This ring is the weatherproof middle of a rescue quadcopter's body; 20 a year. Datum: body axis, height 0 in the arms' plane, 0° at the nose, anticlockwise seen from above; mm.

Covers close on rims at +34 and −29.5, between radii 90.5 and 97, with M3 screws on radius 90 every 30° (none at 0° on top). Each cover has a 2.4 × 5.6 notch, 5.3 deep, at 105°, from radius 90.2 to 92.6. Two frame plates, radius 89, notched 12.4 wide round those screws, face each other at ±17; their 2.9 × 9.5 thread-forming screws lie on radius 85 at 75° and every 90° on.

Arms enter at 45°, 135°, 225° and 315°. Each brings a block 51.8 wide, top at +22.9, whose gasket needs a flat 97 out. Through it pass a 25 tube on the axis, a 10 × 3 strap (+14 to +17) and a 15 × 8 leg (−27 to −19). M3 screws at ±12, −21 pull 95 N each. An M12 switch sits at 90°. Rain, −30 °C.

One piece has to seal against two covers and four arms, so every joint avoided is a leak avoided. At 20 a year I sinter it in PA12, which stays tough at −30 °C and allows undercut rooms without a mould.

The drum wall is 1.8 mm, with 2.5 mm flanges at both rims. Bosses 11 mm across and 8.5 high hold the cover inserts and pass the plates' notches. Four 7 mm posts, 34 mm long, space the plates and tie them to the wall.

Round each arm the drum grows into a wedge with hollow flanks. Its pocket is 52.4 mm wide, 0.3 mm clear of the block each side, and open below so that the leg can drop out. Openings for tube, strap and leg have the same 0.3 mm play; the gasket does the sealing. The root screws' inserts sit in blind bosses, so no water follows their threads. The switch gets a flat pad 3.5 mm thick. A peg on each rim fixes its cover's position.

The model, in CadQuery:

```python
"""Hull."""

import math
import cadquery as cq

ARM_ANGLES = (45, 135, 225, 315)  # from the nose
WALL = 1.8
FIT = 0.3  # play beside a printed face
INSERT_3 = 4
INSERT_DEPTH = 6.5
PILOT_29 = 2.3
PANEL_HOLE = 12.3  # M12 panel parts
HULL_R, HULL_TOP, HULL_BOTTOM = 97, 34, -29.5
FLANGE_R, FLANGE_T = 90.5, 2.5
COVER_SCREW_R, COVER_SCREWS, BOSS_D, BOSS_H = 90, 12, 11, 8.5
PORT_X, PORT_W, PORT_TOP, PORT_BOTTOM = 110, 56, 26, -22
PORT_ROOT_X, PORT_ROOT_W = 81, 106
POCKET_W, POCKET_TOP = 52.4, 23.2
LUG_R, LUG_ANGLE, LUG_D = 85, 75, 7
PANEL_PAD_D, PANEL_IN, PANEL_OUT = 20, 94, 97.5
SWITCH_ANGLE = 90
KEY_ANGLE, KEY = 105, (1.8, 5, 5)  # a peg on each rim lets its cover sit one way only
PLATE_T = 2
PLATE_GAP = 34
UPPER_Z, LOWER_Z = PLATE_GAP / 2, -PLATE_GAP / 2 - PLATE_T
TUBE_D = 25
ROOT_SCREW_Y = 12
ROOT_SCREW_Z = -21
STRAP_W = 10
STRAP_T = 3
STRAP_Z = UPPER_Z - STRAP_T
LEG_W = 15
TONGUE_T = 8


def level(z):
    return cq.Workplane("XY", origin=(0, 0, z))


def across(x):
    """The plane square to x; its sketch has y to the right and z up."""
    return cq.Workplane("YZ", origin=(x, 0, 0))


def polar(r, angle):
    return (r * math.cos(math.radians(angle)), r * math.sin(math.radians(angle)))


def rounds(plane, points, d, depth):
    """Round bosses or holes, from a plane along its normal."""
    return plane.pushPoints(points).circle(d / 2).extrude(depth)


def turned(part, angle):
    return part.rotate((0, 0, 0), (0, 0, 1), angle)


AXIS = [(0, 0)]
COVER_SCREW_SPOTS = [polar(COVER_SCREW_R, 360 / COVER_SCREWS * k) for k in range(COVER_SCREWS)]
LID_SCREW_SPOTS = COVER_SCREW_SPOTS[1:]  # the top has none at the nose
LUG_SPOTS = [polar(LUG_R, LUG_ANGLE + 90 * k) for k in range(4)]
ROOT_SCREW_SPOTS = [(-ROOT_SCREW_Y, ROOT_SCREW_Z), (ROOT_SCREW_Y, ROOT_SCREW_Z)]


def root_openings(play):
    """What passes from an arm into the hull: tube, strap and leg tongue."""
    return (
        cq.Sketch()
        .circle(TUBE_D / 2 + play)
        .push([(0, STRAP_Z + STRAP_T / 2)])
        .rect(STRAP_W + 2 * play, STRAP_T + 2 * play)
        .reset()
        .push([(0, STRAP_Z / 2)])  # no sliver between tube and strap
        .rect(STRAP_W + 2 * play, STRAP_Z)
        .reset()
        .push([(0, LOWER_Z - TONGUE_T / 2)])
        .rect(LEG_W + 2 * play, TONGUE_T + 2 * play)
        .reset()
        .clean()
    )


height, inner = HULL_TOP - HULL_BOTTOM, HULL_R - WALL

# the wedge round an arm's root
port = (
    across(PORT_ROOT_X)
    .moveTo(0, (HULL_TOP + HULL_BOTTOM) / 2)
    .rect(PORT_ROOT_W, height)
    .workplane(offset=PORT_X - PORT_ROOT_X)
    .moveTo(0, (PORT_TOP + PORT_BOTTOM) / 2)
    .rect(PORT_W, PORT_TOP - PORT_BOTTOM)
    .loft(ruled=True)
)
port = port.union(
    across(HULL_R)
    .moveTo(0, (POCKET_TOP + HULL_BOTTOM) / 2)
    .rect(POCKET_W, POCKET_TOP - HULL_BOTTOM)
    .extrude(-8)
)

# hollow flanks
flank, rise = POCKET_W / 2 + WALL, (PORT_ROOT_W - PORT_W) / 2 / (PORT_X - PORT_ROOT_X)
tip = PORT_X - WALL * math.hypot(1, rise) / rise - (flank - PORT_W / 2) / rise
port_room = (
    level(PORT_BOTTOM + WALL)
    .polyline([(PORT_ROOT_X, flank), (tip, flank), (PORT_ROOT_X, flank + (tip - PORT_ROOT_X) * rise)])
    .close()
    .extrude(PORT_TOP - PORT_BOTTOM - 2 * WALL)
    .mirror("XZ", union=True)
)

port_cut = (
    across(HULL_R)
    .moveTo(0, POCKET_TOP - height / 2)
    .rect(POCKET_W, height)
    .extrude(PORT_X)
    .edges("|X")
    .fillet(3)
    .union(across(HULL_R + 1).placeSketch(root_openings(FIT)).extrude(-12))
    .union(rounds(across(HULL_R), ROOT_SCREW_SPOTS, INSERT_3, -INSERT_DEPTH))
)

# blind, so that the root screws need no seal
root_bosses = rounds(across(HULL_R - 0.5), ROOT_SCREW_SPOTS, 7.6, -INSERT_DEPTH - 0.5)

hull = rounds(level(HULL_BOTTOM), AXIS, 2 * HULL_R, height)
for angle in ARM_ANGLES:
    hull = hull.union(turned(port, angle))
hull = hull.cut(rounds(level(HULL_BOTTOM), AXIS, 2 * FLANGE_R, height))
hull = hull.cut(rounds(level(HULL_BOTTOM + FLANGE_T), AXIS, 2 * inner, height - 2 * FLANGE_T))
for angle in ARM_ANGLES:
    hull = hull.cut(turned(port_room, angle)).union(turned(root_bosses, angle))
hull = hull.union(rounds(level(HULL_TOP), COVER_SCREW_SPOTS, BOSS_D, -BOSS_H))
hull = hull.union(rounds(level(HULL_BOTTOM), COVER_SCREW_SPOTS, BOSS_D, BOSS_H))

# posts between the frame plates
web = HULL_R + 0.5 - LUG_R
post = rounds(level(-UPPER_Z), [(LUG_R, 0)], LUG_D, PLATE_GAP).union(
    level(-UPPER_Z).moveTo(LUG_R + web / 2, 0).rect(web, 2).extrude(PLATE_GAP)
)
for k in range(4):
    hull = hull.union(turned(post, LUG_ANGLE + 90 * k))

# seat of the power switch
seat = cq.Plane(origin=(*polar(PANEL_IN, SWITCH_ANGLE), 0), normal=(*polar(1, SWITCH_ANGLE), 0))
hull = hull.union(rounds(cq.Workplane(seat), AXIS, PANEL_PAD_D, PANEL_OUT - PANEL_IN))
hull = hull.cut(rounds(cq.Workplane(seat), AXIS, PANEL_HOLE, PANEL_OUT - PANEL_IN))

for z, way in ((HULL_TOP, 1), (HULL_BOTTOM, -1)):
    key = level(z).moveTo(FLANGE_R + KEY[0] / 2, 0).rect(KEY[0], KEY[1]).extrude(way * KEY[2], taper=4)
    hull = hull.union(turned(key, KEY_ANGLE))

for angle in ARM_ANGLES:
    hull = hull.cut(turned(port_cut, angle))
hull = hull.cut(rounds(level(HULL_TOP), LID_SCREW_SPOTS, INSERT_3, -INSERT_DEPTH))
hull = hull.cut(rounds(level(HULL_BOTTOM), COVER_SCREW_SPOTS, INSERT_3, INSERT_DEPTH))
hull = hull.cut(rounds(level(UPPER_Z), LUG_SPOTS, PILOT_29, -10))
hull = hull.cut(rounds(level(-UPPER_Z), LUG_SPOTS, PILOT_29, 10))

result = hull
```
